A Z-shaped conveyor bends its belt by 41° at two knees. At each, one run bends over the shell of a full-width idle roller while the other run passes close by.

- The belt is 500 wide and can shift 3 mm to either side.
- At the knee the backs of the two runs are 96 mm apart. The roller may touch only the run that it bends.
- Crowned end pulleys and flanged wheels already centre the belt.
- Hubs with rims 83.06 across and 20 long are pressed into both ends, their outer faces 252 from the roller's middle.
- The frame's plates stand 300 from the middle on each side.
- Load at the highest belt pull: 2 × 1,730 × sin 20.5° = 1,212 N, spread over the belt's width.
- Belt speed 0.25 m/s; dry hall, 5 to 40 °C.
- Yearly number: 120.

Space between the two runs limits the diameter. At 89 across, the roller leaves 7 mm to the run that it must not touch.

The outside is a plain cylinder. The belt is centred elsewhere, so a crown here would only add turning. The length of 520 carries the whole belt with 7 mm over when it has shifted by 3.

The shell is S235 tube with a 4 mm wall. The load bends it with about 1,212 × 0.484/8 = 73 N m. Its section modulus is 21.7 cm³, so the stress is only 3.4 N/mm².

Both ends are bored to 83, which grips the hubs by 0.06. Each seat ends at a 1 mm step, 232 from the middle, and this stops the hub with its face at 252. A chamfer at the mouth starts the hub straight. The tube is zinc plated, with the seats masked to keep the fit.

CAD program (CadQuery, mm):

```python
"""Roller tube."""

import cadquery as cq

PULLEY_L = 520
ROLLER_D, TUBE_T = 89, 4  # outside diameter and wall
HUB_L = 20
HUB_RECESS = 8
HUB_STEP = 1
EDGE = 0.5
SHOULDER_R = 0.5
HUB_X = PULLEY_L / 2 - HUB_RECESS

d = ROLLER_D

bore, end, step = d - 2 * TUBE_T, PULLEY_L / 2, HUB_X - HUB_L
seat = bore + 2 * HUB_STEP

drum = (
    cq.Workplane("XY")
    .circle(d / 2)
    .extrude(end, both=True)
    .edges("%CIRCLE")
    .chamfer(EDGE)
    .faces(">Z")
    .workplane()
    .hole(bore)
)

# hub seat with a rounded shoulder and a lead-in at the mouth
hub_seat = (
    cq.Workplane("XZ")
    .moveTo(0, step)
    .lineTo(seat / 2 - SHOULDER_R, step)
    .tangentArcPoint((seat / 2, step + SHOULDER_R), relative=False)
    .lineTo(seat / 2, end - 1)
    .lineTo((seat + 1) / 2, end)
    .lineTo(0, end)
    .close()
    .revolve(360, (0, 0), (0, 1))
)

result = drum.cut(hub_seat).cut(hub_seat.mirror("XY"))
```
